In the ladder frame that lifts a sprayer's boom, this member runs lengthwise between two crossbars of 40 × 40 mm tube, whose centres lie 290 and 745 mm from the lift axis. An actuator's lever, 40 mm wide and 60 mm long at its foot, stands on the first crossbar and on about the first 20 mm of this member, and is welded to both. Two brace plates, 40 mm apart inside, come down from the lever and join this member's sides at 470 mm. At its full 5 kN the actuator tips the lever back with up to 2.0 kN m, and this member must carry that toward the second crossbar. The steel frame is used in spray; 200 are made yearly.

The lever's moment becomes a couple between the crossbars: 2.0 / 0.455 = 4.4 kN. At the braces' foot, 275 mm from the second crossbar, that bends the spine with 1.21 kN m, if the crossbars' own resistance to twisting is ignored.

S355 square tube of 40 × 40 × 3 has a section modulus of 4,810 mm³, so the stress is 252 MPa against a yield of 355. That holds at the actuator's limit. The 40 mm width lets both braces lie flat on its sides, and the 40 mm height brings it flush with the crossbars, so the frame can be welded on a flat table.

It is sawn square to 415 mm, the gap between the crossbars' faces. A 6 mm hole vents it, drilled mid-length in the bottom wall, which is in compression when the actuator lifts.

The model, in FreeCAD:

```python
"""Lift spine. X runs from its end at the first crossbar, 310 mm from the lift axis, toward the second; Z is up, from the tube's middle."""

import FreeCAD as App
import Part
from FreeCAD import Vector

ARM = (40, 40, 3)
CROSSBAR_X = (290, 745)
UP = Vector(0, 0, 1)


def drill(shape, d, depth, mouth, way):
    return shape.cut(Part.makeCylinder(d / 2, depth, mouth, way))


def corner_r(size):
    return 1.5 * size[2]


def rounded_bar(w, h, r, start, end):
    """A solid bar along X, with its long edges rounded."""
    bar = Part.makeBox(end - start, w, h, Vector(start, -w / 2, -h / 2))
    long_edges = [e for e in bar.Edges if e.BoundBox.XLength > (end - start) / 2]
    return bar.makeFillet(r, long_edges)


def tube(size, start, end):
    """A stock tube along X: (width, height, wall)."""
    w, h, wall = size
    outer = rounded_bar(w, h, corner_r(size), start, end)
    inner = rounded_bar(w - 2 * wall, h - 2 * wall, corner_r(size) - wall, start, end)
    return outer.cut(inner)


SPINE = CROSSBAR_X[0] + ARM[0] / 2, CROSSBAR_X[1] - ARM[0] / 2


def make_lift_spine():
    spine = tube(ARM, 0, SPINE[1] - SPINE[0])
    return drill(spine, 6, ARM[2], Vector((SPINE[1] - SPINE[0]) / 2, 0, -ARM[0] / 2), UP)  # vent


result = make_lift_spine()
Part.show(result)
```
